- Widens the rim of a lute's bowl on one side, where the soundboard is glued down.
- Datum: middle of the tail on the rim's outside, y toward the neck.
- The bowl's inner face starts at y = 2.4 under the soundboard and y = 2.7 at 6 mm below it, and follows arcs of R177 over 20°, R82 over 65°, R247 over 18° and R647 over 13°, then runs straight.
- The bowl's wall is up to 3 mm thick there. A binding covers its outer 2 mm, so the soundboard lands on 1 mm at most.
- The soundboard's underside is flat for 17 mm in from the outline. Strings press the board down with 33 N on the centre line at y = 100.
- A tail block reaches 34 mm to each side of the centre line. A neck block begins at y = 336.
- Two in each instrument, 600 a year.

One millimetre of wall is too little to hold a soundboard. A strip 4 mm thick inside the wall brings the glue width to 4.4 mm at the tail and 5 mm at the sides, and stays well within the board's 17 mm flat margin. It is 6 mm high, and that whole height is glued to the wall. At the tail the wall leans out 0.3 mm over that height, so the strip is clamped against it with a slight twist, and its top is then planed level with the rim.

The strip keeps one rectangular section and bends in one plane, so it can be steam-bent and trimmed. Beech suits this. At the tightest arc the strain is about 2/80 = 2.5 %.

The ends are cut square to the curve at y = 7.2 and y = 331. They stop about 3 mm short of the tail block and 5 mm short of the neck block, so neither end needs fitting. The same strip turned over serves the other side.

The model, in CadQuery:

```python
"""Lining. z = 0 is its mid-height, 3 mm below the rim; it is glued in 0.4 mm nearer the tail than drawn."""

import math

import cadquery as cq

FORM = [(180, 20), (85, 65), (250, 18)]  # radius and angle of each arc of the rim's outside, from the tail
FORM += [(650, 13)]  # the run into the neck
WALL = 3  # the bowl's wall at its thickest
GLUE = 0.1  # play of a glued fit
LINING_T, LINING_H = 4, 6
INNER_FROM, INNER_TO = 7.2, 331  # where the lining's outer face begins and ends along the bowl
INSIDE = WALL + GLUE  # the lining lies a glue line inside the wall

# the lining starts part of the way round the first arc and ends on the straight after the last
START = math.acos(1 - (INNER_FROM - INSIDE) / (FORM[0][0] - INSIDE))
NECK_WAY = math.radians(sum(angle for _, angle in FORM))


def rim_line(inset=0):
    """Start, middle and end of each arc of the rim's right half, from the lining's tail end."""
    arcs = []
    x, y, way = 0, 0, 0
    for radius, angle in FORM:
        cx, cy = x - radius * math.sin(way), y + radius * math.cos(way)
        first, last = max(way, START), way + math.radians(angle)
        arcs.append([
            (cx + (radius - inset) * math.sin(a), cy - (radius - inset) * math.cos(a))
            for a in (first, (first + last) / 2, last)
        ])
        x, y, way = cx + radius * math.sin(last), cy - radius * math.cos(last), last
    return arcs


def inner_band(thickness):
    """A band inside the wall that stops short of both blocks."""
    outer, inner = rim_line(INSIDE), rim_line(INSIDE + thickness)
    run = (INNER_TO - outer[-1][2][1]) / math.sin(NECK_WAY)
    dx, dy = run * math.cos(NECK_WAY), run * math.sin(NECK_WAY)

    band = cq.Workplane("XY").moveTo(*outer[0][0])
    for _, middle, end in outer:
        band = band.threePointArc(middle, end)
    x, y = inner[-1][2]
    band = band.line(dx, dy).lineTo(x + dx, y + dy).lineTo(x, y)
    for start, middle, _ in reversed(inner):
        band = band.threePointArc(middle, start)
    return band.close()


lining = inner_band(LINING_T).extrude(LINING_H / 2, both=True)

result = lining
```
